Design the tyre for a toy digger at 1:50. It should roll quietly on hard floors, grip enough to turn the wheel, and look like a tractor tyre.

- Outside diameter 26 to 30 mm, the same on all four wheels.
- Rim, measured from the wheel's centre: a seat of 8 mm radius and 9.6 mm width, with a ring in the middle of 10 mm radius and 5.6 mm width. The ring is a hoop 0.95 mm thick on a 1.3 mm web, so a gap of 1 mm stays open between the seat and both its edges.
- Room: a mudguard 14.7 mm above the wheel's centre, and a moving part 5.8 mm inward of the wheel's middle plane.
- It is fitted by hand or with a simple cone, without glue.
- A child's pull of 90 N sideways must not take it off.
- Indoor and dry outdoor use, from three years.
- 240,000 a year, four for each toy.

To go over a 10 mm ring and then sit on an 8 mm seat without glue, the tyre must stretch by more than a quarter and come back. A TPE of 80 Shore A does that, and is still firm enough to keep its lugs.

The outside radius is 14 mm, which leaves 0.7 mm under the mudguard. The width is 9.8 mm, so 0.9 mm stays free on the inner side.

Inside, the tyre copies the rim but is 0.2 mm smaller in radius, at 7.8 and 9.8 mm. That 2.6% stretch on the seat keeps it from creeping round. The ring holds it sideways. The tyre isn't shaped to fill the gaps under the ring's edges, so the 90 N bears only on the hoop's own flank: spread evenly over π × (10² − 9.05²) = 57 mm², it is 1.6 MPa. A pull on one side of the tyre presses harder there and may roll it over the ring, so moulded tyres must be pulled that way on their rims, with 90 N, before release.

The tread has 24 bent lugs on each side, 1 mm deep, with one side set half a pitch on from the other. The mould parts on the crown, so each half forms one side's lugs, all but their tips. Both halves draw off first, and the soft tyre is then stripped off its core.

CAD program (CadQuery, mm):

```python
"""Tyre."""

import cadquery as cq

TYRE_R, TYRE_W, TREAD_DEPTH, LUGS = 14, 10, 1, 24
LUG = [(-0.7, -0.5), (0.7, -0.5), (1.2, 0.6), (4, 3.2), (4.5, 5.5), (3, 5.5), (2.6, 3.7), (-0.3, 1.1)]
RIM_R = 8
RING_R, RING_W, STRETCH = 10, 5.6, 0.2  # the rim's ring inside the tyre, which is moulded so much smaller in radius


def outline(corners):
    points = [corner[:2] for corner in corners]
    sketch = cq.Sketch().polygon(points + points[:1])
    for u, v, *radius in corners:
        if radius:
            sketch = sketch.reset().vertices(cq.NearestToPointSelector((u, v, 0))).fillet(*radius)
    return sketch.reset()


def turned(profile):
    """Revolves corners (r, z) about z."""
    return cq.Workplane("XZ").placeSketch(outline(profile)).revolve(360, (0, 0, 0), (0, 1, 0))


def mirrored(half):
    """A profile (r, z) that is symmetric about z = 0, from its upper half."""
    return half + [(r, -z, *rest) for r, z, *rest in half[::-1]]


w, root = TYRE_W / 2, TYRE_R - TREAD_DEPTH
tyre = turned(mirrored([(RIM_R - 1, w + 1), (root - 2, w + 1), (root, w - 3, 4)]))

lug = (
    cq.Workplane("YZ", origin=(root - 2.2, 0, 0))
    .polyline(LUG)
    .close()
    .extrude(TYRE_R + 1 - (root - 2.2))
)
other_lug = lug.mirror("XY").rotate((0, 0, 0), (0, 0, 1), 180 / LUGS)
lugs = cq.Workplane("XY")
for i in range(LUGS):
    for one in (lug, other_lug):
        lugs.add(one.rotate((0, 0, 0), (0, 0, 1), i * 360 / LUGS))

result = (
    tyre.union(lugs)
    .intersect(
        turned(mirrored([(RIM_R - STRETCH, w - 0.4), (root - 2, w, 6), (TYRE_R - 0.8, w - 0.7, 1.5), (TYRE_R, 1.8, 6)]))
    )
    .cut(turned(mirrored([(RIM_R - 1, RING_W / 2), (RING_R - STRETCH, RING_W / 2, 0.5)])))
)
```
